Design the moving plate of a right-hand shoulder linkage; a rod hanging from it carries the wearer's arm support. Datum: the rod's axis, x outward, y ahead when folded, z up.

- Rod: 12 mm, vertical, top at z = 7. It brings 13 N m of bending.
- Upper link: pivot at (17.0, 50.6), running on a face at z = 7. It is 23 mm wide and lies from 0.5 to 7 mm above that face. It must be stopped when it points straight outward.
- Lower link: pivot at (58.0, 59.8), under a face at z = 0. It is 23 mm wide and 7.5 mm thick, and swings between 40° and 151° from x. It is bowed: seen from above, its clockwise edge reaches 17 mm from the line of its pivots.
- Both pivots: 19 mm thrust bearings, 6 mm pins with M3 threads in their tips. Each pin stands on a shim, chosen from 0.1 to 1 mm to set the play.
- Folded, a fixed 8 mm magnet faces the plate at (-19.3, -7.0, 0), looking outward, 12° ahead.
- A cover is screwed on from below at (6, 24) and (22, 34).
- The rear face takes an M4 x 6 button-head screw at x = -9.5, z = -1.

100 a year.

One link runs above and one below, so the plate is a 7 mm deck between them, with a deeper body round the rod. That body runs down to z = -9. The rod is held over 16 mm, bonded and pinned across with a 3 mm pin, which gives its 13 N m a long enough seat.

Under the deck a 9 mm deep space lets the lower link swing. A skirt 2 mm thick guards its pivot and ends where the opened link passes. Pockets lighten the deck and leave 2 mm.

Each pivot pin sits in a 6 mm bore, 4.5 mm deep, and is drawn in by a countersunk M3 screw. A hole at (40, 36) takes a hard 6 mm dowel, which meets the upper link's edge when it points outward. A nose ends 0.4 mm from the fixed magnet's holder and carries its partner, sunk 0.1 mm below the face, so the two pull without striking.

It is milled from 7075, mostly from below, then faced.

The model, in CadQuery:

```python
"""Swing plate, with its origin on the rod's axis. The long link is the upper one, the short link the lower one.

FRONT_PIVOT, REAR_PIVOT and ROD_AT are counted from the axis of the vest's spine, with the plate folded.
"""

import math
import cadquery as cq

SWEEP = 12  # degrees that the fixed magnet's axis leans ahead
BOSS_END = 145
PLUG_CAP = 4
FRONT_PIVOT, REAR_PIVOT, ROD_AT = (172, 170), (174, 125), (165, 38)
LONG_LINK, SHORT_LINK, PLATE_PIVOTS = 82, 56, 42
LONG_FOLDED = -83
LONG_SWING = 88
DECK_T = 7
LINK_R = 11.5
PIVOT_D = 6
PIVOT_SEAT = 4.5
STOP_D = 6
PLATE_UNDER, PLATE_RS, NOSE_W, DECK_POCKET = -9, (13, 17, 16), 12, 5
SKIRT_T, SKIRT_END = 2, -30  # the plate's skirt ends square at that angle round the short link's pivot, clear of the opened link
PLATE_SCREWS = [(6, 24), (22, 34)]
NOSE_SCREW = (-9.5, -PLATE_RS[0], -1)
ROD_D = 12
ROD_PIN_Z = -4
MAGNET_D, MAGNET_T, FOLD_GAP = 8, 4, 0.4
FOLD = -15
PRESS = 0.02  # the seat of a pressed pin or bearing is so much under its size
LEAD_IN = 0.4  # chamfer at the mouth of a socket or seat


def polar(radius, angle, centre=(0, 0)):
    return centre[0] + radius * math.cos(math.radians(angle)), centre[1] + radius * math.sin(math.radians(angle))


def bearing(a, b):
    return math.degrees(math.atan2(b[1] - a[1], b[0] - a[0]))


def meet(a, from_a, b, from_b, side):
    """The point at those distances from a and b, left (1) or right (-1) of the way from a to b."""
    span = math.dist(a, b)
    return polar(from_a, bearing(a, b) + side * math.degrees(math.acos((from_a**2 + span**2 - from_b**2) / (2 * from_a * span))), a)


def seen_from(origin, point):
    return point[0] - origin[0], point[1] - origin[1]


def on_tube(along, ahead=0):
    return polar(ahead, SWEEP + 90, polar(along, SWEEP))


LONG_END = polar(LONG_LINK, LONG_FOLDED, FRONT_PIVOT)
SHORT_END = meet(REAR_PIVOT, SHORT_LINK, LONG_END, PLATE_PIVOTS, 1)
PLATE_CIRCLES = [(*seen_from(ROD_AT, p), r) for p, r in zip((ROD_AT, SHORT_END, LONG_END), PLATE_RS)]
LONG_OPEN = polar(LONG_LINK, LONG_FOLDED + LONG_SWING, FRONT_PIVOT)
PLATE_TURN = (bearing(meet(REAR_PIVOT, SHORT_LINK, LONG_OPEN, PLATE_PIVOTS, 1), LONG_OPEN) - bearing(SHORT_END, LONG_END)) % 360
LONG_ON_PLATE = LONG_FOLDED + LONG_SWING + 180 - PLATE_TURN  # where the long link lies on the plate when it is open
SWING_STOP = polar(LINK_R + STOP_D / 2, LONG_ON_PLATE - 90, polar(23, LONG_ON_PLATE, seen_from(ROD_AT, LONG_END)))
PLUG_FACE = seen_from(ROD_AT, on_tube(BOSS_END + PLUG_CAP + FOLD_GAP))


def belt(circles):
    """The outline of a belt laid anticlockwise round (x, y, r) circles; it leaves those with a negative r outside."""
    pairs = list(zip(circles, circles[1:] + circles[:1]))
    ways = [bearing(a, b) + math.degrees(math.asin(max(-1, min(1, round((a[2] - b[2]) / math.dist(a[:2], b[:2]), 12))))) for a, b in pairs]
    outline = cq.Workplane("XY").moveTo(*polar(circles[0][2], ways[-1] - 90, circles[0]))
    for k, (a, b) in enumerate(pairs):
        turn = (ways[k] - ways[k - 1]) % 360 - 360 * (a[2] < 0)
        start, end = polar(a[2], ways[k] - 90, a), polar(b[2], ways[k] - 90, b)
        if a[2]:
            outline = outline.threePointArc(polar(a[2], ways[k - 1] - 90 + turn / 2, a), start)
        if math.dist(start, end) > 1e-4:
            outline = outline.lineTo(*end)
    return outline.close()


def corners(points):
    """The circles that round an anticlockwise polygon of (x, y, radius) corners."""
    circles = []
    for before, (x, y, r), after in zip(points[-1:] + points, points, points[1:] + points[:1]):
        way = bearing(before, (x, y))
        turn = (bearing((x, y), after) - way + 180) % 360 - 180
        r = math.copysign(r, turn)
        circles.append((*polar(r / math.cos(math.radians(turn / 2)), way + turn / 2 + 90, (x, y)), r))
    return circles


def rounded(points):
    return belt(corners(points))


def slab(outline, low, high):
    """Extrudes an outline between two heights."""
    return outline.extrude(high - low).translate((0, 0, low))


def cone(at, along, r1, r2, height):
    return cq.Workplane(obj=cq.Solid.makeCone(r1, r2, height, cq.Vector(*at), cq.Vector(*along)))


def bore(at, along, d, depth, point=False):
    """A hole from a point; a drilled blind one ends in the drill's point."""
    at, along = cq.Vector(*at), cq.Vector(*along)
    hole = cq.Workplane(obj=cq.Solid.makeCylinder(d / 2, depth, at, along))
    if point:
        tip = at + along.normalized() * depth
        hole = hole.union(cone(tip.toTuple(), along.toTuple(), d / 2, 0, 0.3 * d))
    return hole


def lead_in(at, along, d):
    return cone(at, along, d / 2 + LEAD_IN, d / 2 - LEAD_IN, 2 * LEAD_IN)


def through(points, d):
    return (
        cq.Workplane("XY", origin=(0, 0, PLATE_UNDER))
        .pushPoints(points)
        .circle(d / 2)
        .extrude(DECK_T - PLATE_UNDER)
    )


def pivot_seats(body, below, above):
    """Each pivot pin stands in a bore of the deck, and a countersunk screw from the far face draws it onto a shim on the bore's floor."""
    for (x, y, _), face, inward in ((below, 0, 1), (above, DECK_T, -1)):
        near, far = (x, y, face), (x, y, DECK_T - face)
        body = (
            body.cut(bore(near, (0, 0, inward), PIVOT_D, PIVOT_SEAT))
            .cut(lead_in(near, (0, 0, inward), PIVOT_D))
            .cut(bore(far, (0, 0, -inward), 3.2, DECK_T))
            .cut(cone(far, (0, 0, -inward), 3.36, 0, 3.36))
        )
    return body


def plate_outline():
    """The swing plate in plan, with the nose that carries its magnet."""
    rod, short, long = PLATE_CIRCLES
    middle = polar(1, SWEEP, PLUG_FACE)
    nose = [(*polar(aside, SWEEP + 90, middle), 1) for aside in (NOSE_W / 2 - 1, (1 - rod[2] - middle[1]) / math.cos(math.radians(SWEEP)))]
    return belt([short, long, (*polar(NOSE_W / 2 + 4, SWEEP + 90, polar(3.5, SWEEP, PLUG_FACE)), -4), *nose, rod])


def groove(centre, radius, start, end, half):
    inner, outer = ([polar(radius + k * half, a, centre) for a in (start, (start + end) / 2, end)] for k in (-1, 1))
    tips = polar(half, start - 90, polar(radius, start, centre)), polar(half, end + 90, polar(radius, end, centre))
    return (
        cq.Workplane("XY")
        .moveTo(*outer[0])
        .threePointArc(outer[1], outer[2])
        .threePointArc(tips[1], inner[2])
        .threePointArc(inner[1], inner[0])
        .threePointArc(tips[0], outer[0])
        .close()
    )


_, (sx, sy, sr), _ = PLATE_CIRCLES
plate = slab(plate_outline(), PLATE_UNDER, DECK_T)

# room for the short link behind a skirt, and lightening pockets
boss = [(0, 0, -10.5), (13.9, 2.6, 3.5)]
skirt = [(sx, sy, sr - SKIRT_T), (*polar(sr - SKIRT_T + 0.5, SKIRT_END, (sx, sy)), -0.5), (*polar(sr + 10, SKIRT_END, (sx, sy)), 0)]
plate = (
    plate.cut(slab(belt([(-20, 12, 4), *boss, *skirt, (sx + 30, sy + 18, 4), (-20, sy + 30, 4)]), PLATE_UNDER, 0))
    .cut(slab(rounded([(-5, 16, 5), (8, 12, 5), (17, 6, 4), (35, 22, 4), (27, 41, 4), (3.5, 44, 4)]), 0, DECK_POCKET))
    .cut(slab(rounded([(27, 46, 3.5), (46, 43, 3.5), (47, 71, 3.5), (23, 65.5, 3.5)]), 0, DECK_POCKET))
    .cut(slab(groove((sx, sy), 10.5, -50, 100, 3.5), DECK_T - DECK_POCKET, DECK_T))
)

plate = plate.cut(through([(0, 0)], ROD_D + 0.1)).cut(lead_in((0, 0, PLATE_UNDER), (0, 0, 1), ROD_D + 0.1))
plate = pivot_seats(plate, *PLATE_CIRCLES[1:])
plate = (
    plate.cut(through(PLATE_SCREWS, 3.2))
    .cut(through([SWING_STOP], STOP_D - PRESS))
    .cut(bore((*polar(-16, FOLD + 90), ROD_PIN_Z), (*polar(1, FOLD + 90), 0), 3 - PRESS, 32))
    .cut(bore((*PLUG_FACE, 0), (*polar(1, SWEEP), 0), MAGNET_D + 0.1, MAGNET_T + 0.1, point=True))
    .cut(bore(NOSE_SCREW, (0, 1, 0), 3.3, 8.5, point=True))
    .cut(bore(NOSE_SCREW, (0, 1, 0), 4, 7.2))
)

result = plate
```
